- Supports the right edge of a framed solar module on a single post.
- Datum: the centre of the post's level top, which is 30 mm wide and 31 mm long; x outward, y forward.
- The module lies level above. Its edge is at x = 29, and it reaches to y = ±877.
- It takes M6 screws from below at x = 4 and y = −562, −102 and 562.
- A sheet gusset from the post shares the two rear screws, under the rail.
- Worst load: 220 N at the front screw, from weight and a gust.
- Rain and vibration. 30 a year.

The front screw sets the section. It lies 546 mm ahead of the post's front edge, so 220 N gives 120 N m. A steel angle of 50 × 30 × 3 has 0.73 cm³ when its short leg stands up, which gives 165 MPa, under half of the 355 MPa of S355.

An angle suits the job better than a tube. Its 50 mm leg lies flat on the post and under the module, and the screws can be reached from below. The 30 mm leg stands up along the module's edge, with a gap of 2 mm, and supplies the stiffness without adding height.

The rail is 1,260 mm long, from y = −662 to 598, so it reaches past all three screws. The module's own frame carries the ends beyond it. Three 7 mm holes leave some play for the M6 screws. Two saw cuts and three drilled holes make the piece, and it is welded to the post.

CAD program (CadQuery, mm):

```python
"""Right roof rail. Here x points inward, y up and z forward; the origin lies level with the post's top, 34 outward of its centre and 962 behind it."""

import cadquery as cq

ROOF_RAIL = (50, 30, 3)
ROOF_RAIL_YS = (300, 1560)
ROOF_RAIL_X = 524
MODULE_SCREW_X = 494
MODULE_SCREW_YS = (400, 860, 1524)

w, h, t = ROOF_RAIL
start, end = ROOF_RAIL_YS

part = (
    cq.Workplane("XY")
    .workplane(offset=start)
    .polyline([(0, 0), (w, 0), (w, t), (t, t), (t, h), (0, h)])
    .close()
    .extrude(end - start)
)

holes = (
    cq.Workplane("XZ")
    .pushPoints([(ROOF_RAIL_X - MODULE_SCREW_X, y) for y in MODULE_SCREW_YS])
    .circle(7 / 2)
    .extrude(-t)
)

result = part.cut(holes)
```
